- Joins a thin table top to a slender upright shaft and keeps the two square. The top must lift off with a hand tool.
- Datum: the underside of the top's central pad, 39 mm across.
- In the pad: a centring recess, 12 mm across and 2 mm deep, and six blind M2.5 threads, 4.2 mm deep, on a 31 mm circle.
- Shaft: on the centre line, 5.96 mm across down to 24 mm below the datum, and 6 mm below that. It passes up through the recess. On its back, 8.5 mm below the datum, is a drilled seat 4 mm across and 1.3 mm deep to its cone.
- Worst load: the table lifted by the top's edge, 16 N m of bending with 120 N of pull.
- It sits high on a balancing table, so it should be light.
- Dry rooms; 25 a year.

The 16 N m has to pass from a wide, thin pad into a 6 mm shaft, so the collar is a flange on a long hub. I turn it from aluminium 6061-T6, to keep weight off the top of the table. Spigot, flange face and bore are cut in one chucking, which makes the top stand square to the shaft.

The flange matches the pad at 39 mm and is 4.5 mm thick. Six M2.5 screws go up through it, and the worst one sees about 360 N. The hub is 24 mm across, which leaves room for the screw heads beside it. It reaches 22 mm down, within the shaft's ground length, and the bore's wall sees about 30 MPa.

The spigot is 11.96 mm across and 1.8 mm high, 0.2 mm short of the recess's floor, so the flange face bears first. One M5 thread, 8.5 mm down, takes a dog-point set screw that stands in the shaft's seat.

The model, in CadQuery:

```python
"""Top collar. Origin in the face that bears under the top's pad."""

import cadquery as cq

SLIDE = 0.04  # the shaft's foot and seat and the collar's spigot are so much under their holes
SHORT = 0.2  # a spigot or foot ends so far short, so that the face or pin beside it bears
LEAD = 0.5  # lead-in of bores
EDGE = 0.4  # broken edges
PAD_D = 39  # under the top, as wide as the collar's flange; the one-handed lift bends the plate round it to 100 MPa
PILOT_D = 12  # the recess in the pad that centres the collar; its floor lies on the shaft's shoulder
PILOT_DEPTH = 2
TOP_COLLAR_D = 24
TOP_COLLAR_H = 22
TOP_FLANGE_T = 4.5
TOP_FLANGE_FILLET = 0.8
PAD_SCREWS = 6  # ISO 4762 M2.5 x 8, tightened to 1 kN; the lift pulls at the worst one with 360 N
PAD_SCREW_CIRCLE = 31
PAD_SCREW_CLEAR_D = 2.9
TOP_SCREW_D = 5
TOP_SCREW_DROP = 8.5  # below the pad
SHAFT_D = 6

SMALLEST = cq.selectors.RadiusNthSelector(0)

# flange and collar
collar = (
    cq.Workplane("XY")
    .circle(PAD_D / 2)
    .extrude(-TOP_FLANGE_T)
    .edges("%CIRCLE")
    .chamfer(EDGE)
    .faces("<Z")
    .workplane()
    .circle(TOP_COLLAR_D / 2)
    .extrude(TOP_COLLAR_H - TOP_FLANGE_T)
    .edges("%CIRCLE")
    .edges(SMALLEST)
    .edges(">Z")
    .fillet(TOP_FLANGE_FILLET)
    .faces("<Z")
    .edges()
    .chamfer(EDGE)
)

# spigot and bore
collar = (
    collar.faces(">Z")
    .workplane()
    .circle((PILOT_D - SLIDE) / 2)
    .extrude(PILOT_DEPTH - SHORT)
    .faces(">Z")
    .edges()
    .chamfer(EDGE)
    .faces(">Z")
    .workplane()
    .hole(SHAFT_D)
    .faces("<Z")
    .edges(SMALLEST)
    .chamfer(LEAD)
)

# screw holes
collar = (
    collar.faces(">Z")
    .workplane()
    .polarArray(PAD_SCREW_CIRCLE / 2, 0, 360, PAD_SCREWS)
    .hole(PAD_SCREW_CLEAR_D)
    .cut(
        cq.Workplane("ZX", origin=(0, 0, -TOP_SCREW_DROP))
        .circle(TOP_SCREW_D / 2)
        .extrude(TOP_COLLAR_D)
    )
)

result = collar
```
